Each driven wheel of a small tow vehicle runs on two ball bearings on a fixed 17 mm axle. Something must hold the inner bearing at its distance from the frame.

- Axle: ground, 16.98 mm.
- The frame's outer face lies 76 mm from the vehicle's centre line; the near face of the bearing's inner ring must stand at 90 mm.
- That inner ring is about 22.8 mm across. Everything outside it turns and must not be touched.
- An M6 screw in the axle's end clamps the whole stack, with up to about 9 kN.
- It must slip on and off by hand when a dealer changes a wheel.
- Dry, dusty indoor use; 400 a year.

A plain sleeve, 14 mm long, fills the distance from frame to bearing. It is turned from free-cutting steel bar in one short cycle and zinc-plated; nothing here calls for a harder steel.

The outside is 22 mm, just under the inner ring's 22.8 mm, so it supports the ring nearly to its edge and stays off the turning parts. The bore is 17.2 mm. That leaves 0.22 mm on the axle, so it slides on by hand even with plating in the bore.

Small chamfers, 0.3 mm inside and 0.4 mm outside, keep burrs off the bearing's face. They leave about 104 mm² of contact, which 9 kN loads to 87 MPa, well within this steel. The two end faces do the real work: they must be parallel, or the clamped bearing would sit askew.

CAD program (build123d, mm):

```python
"""Inner spacer, along the axle's axis, z. z = 0 is the frame's outer face, 76 from the vehicle's centre line; the bearing is at the top."""

from build123d import *

WALL = 6
AXLE_D = 17
SIDE_X = 70
BEARING_X = (90, 118)


def turned(*points):
    """The half section of a round piece from corners (diameter, z) or (diameter, z, chamfer), counter-clockwise."""
    corners = [Vector(p[0] / 2, p[1]) for p in points]
    outline = []
    for k, (p, here) in enumerate(zip(points, corners)):
        near = (corners[k - 1], corners[(k + 1) % len(corners)])
        outline += [here + (other - here).normalized() * p[2] for other in near] if len(p) > 2 else [here]
    with BuildSketch(Plane.XZ) as section:
        Polygon(*outline, align=None)
    return section.sketch


outside = 22
bore = AXLE_D + 0.2
length = BEARING_X[0] - SIDE_X - WALL
flange = 0
flange_t = 0

foot = [(bore, -flange_t, 0.3), (flange, -flange_t, 0.4), (flange, 0), (outside, 0)] if flange else [(bore, 0, 0.3), (outside, 0, 0.4)]
with BuildPart() as part:
    revolve(turned(*foot, (outside, length, 0.4), (bore, length, 0.3)))

result = part.part
```
